- Job: close the gap between a moving carriage and the base's side wall, just above a greased ball raceway, so that grease and wear dust stay below.
- Datum: the centre of a groove along the carriage's side. The groove is 2.4 mm round, 100 mm long, and opens sideways through a 1.4 mm slit; the carriage's side lies 1.9 mm out.
- The wall to be wiped is upright, 3.9 mm out. It exists only from 1.7 to 3.9 mm below the datum; above that the base widens.
- Sliding speed up to 1 m/s over 2 m of stroke. All seals, wipers and rollers together may drag 10 N.
- 0 to 40 °C, in contact with mineral or synthetic grease.
- Each axis takes two: 1,200 a year.

The seal has one section over its whole 100 mm, so it is extruded and cut to length. Nitrile rubber stands the grease.

The bead is 2.2 mm across in a 2.4 mm groove (`BEAD_PLAY = 0.2`). A bead of 2.8 mm, meant to hold by its own squeeze, would not fit. Rubber changes its shape but hardly its volume: such a bead and its neck have a section of 6.7 mm², and groove and slit have room for 5.6 mm². With the 2.2 mm bead the section there is 4.6 mm². It slides in and still cannot pull out through the 1.4 mm slit, and a drop of adhesive at each end holds it lengthwise. It can then sit back by 0.1 mm. The neck also has 0.2 mm of play on either side in the slit, so the wall can tip the seal about its bead until the neck meets the slit's edge, 1.9 mm out. That takes the tip, 2.2 mm down, back by another 0.2 mm (0.2 × 2.2 / 1.9), and lowers it by 0.5 mm, still on the wiped face. So the lip reaches 0.3 mm further than the bite that it is to keep (`WIPER_BITE = 0.6`). The neck is 1 mm thick, so it passes the slit without being pinched.

The wall to be wiped begins 1.7 mm below the groove's centre, and a lip that stood straight out would miss it. This one slants down at about 50° and ends 2.2 to 2.6 mm below the centre, well within the wiped face.

Its tip reaches 4.5 mm out, which is 0.6 mm more than the wall's distance. Once its 0.3 mm of play is taken up, a bite of 0.3 mm is left. The slanted lip takes this up by bending rather than by being compressed, and that keeps the drag low. It narrows to about 0.6 mm at the tip.

The part in OpenSCAD (millimetres):

```openscad
// Lip seal. Built about its bead; the lip wipes the base above the raceway.

$fn = 96;

BEAD_PLAY = 0.2;  // the bead slides into its groove and is glued at both ends
LEDGE_Y = 25.5;
WIPER_BITE = 0.6;  // half of it makes up for the seal's play in groove and slit
SEAL_AT = [21.6, 22];
SEAL_BEAD = 2.4;
SEAL_NECK = 1;
SEAL_DROP = 2.2;
SEAL_TIP = 0.4;
CARRIAGE_L = 100;
CARRIAGE_Y = 23.5;

root = CARRIAGE_Y - SEAL_AT[0];
reach = LEDGE_Y - SEAL_AT[0] + WIPER_BITE;
half = SEAL_NECK / 2;

module seal() {
    rotate([90, 0, 90])
        linear_extrude(height = CARRIAGE_L, center = true)
            union() {
                circle(d = SEAL_BEAD - BEAD_PLAY);
                polygon([
                    [0, -half],
                    [root, -half],
                    [reach - SEAL_TIP, -SEAL_DROP - SEAL_TIP],
                    [reach, -SEAL_DROP],
                    [root + half, half],
                    [0, half]
                ]);
            }
}

seal();
```
